A toy car's battery holder has to be fixed to its wooden deck by a pupil, in one go and without tools.

The holder's underside is flat over 26 mm across and 58 mm along; its body is 32 mm wide. The deck below is planed pine, 44 mm wide. The joint may raise the holder by 2 mm at most.

Holder and cells together weigh 36 g. The worst load comes when a child pulls out a cell: 20 N upwards, 7.5 mm to one side of the holder's middle and 26.5 mm towards one end.

Nothing should show or catch dust around the holder. It is used in dry classrooms, and 50,000 are needed a year.

Double-sided PE foam tape needs no tools and no drying time, and its 1 mm thickness takes up the unevenness of planed pine. Screws would need holes and a driver.

The cell's pull sets the area, because it acts off centre and tries to peel one corner. On a pad of 22 × 48 mm the stresses are:

- direct pull: 20 / 1056 = 0.019 MPa
- tipping lengthwise: 530 / 8448 = 0.063 MPa
- tipping sideways: 150 / 3872 = 0.039 MPa

Together that is 0.12 MPa at the worst corner, to be tested on bare pine.

The pad lies inside the flat by 2 mm at each side and 5 mm at each end. It stays hidden even if it is stuck on slightly askew. The corners are rounded to 1 mm, since a sharp corner lifts first. The outline is die-cut from the roll in one stroke.

The model, in build123d:

```python
"""Holder pad."""

from build123d import *

TAPE_T = 1
TAPE_CORNER = 1
HOLDER_PAD = (22, 48)


def tape(width, length):
    with BuildPart() as pad:
        with BuildSketch():
            RectangleRounded(width, length, TAPE_CORNER)
        extrude(amount=TAPE_T)
    return pad.part


result = tape(*HOLDER_PAD)
```
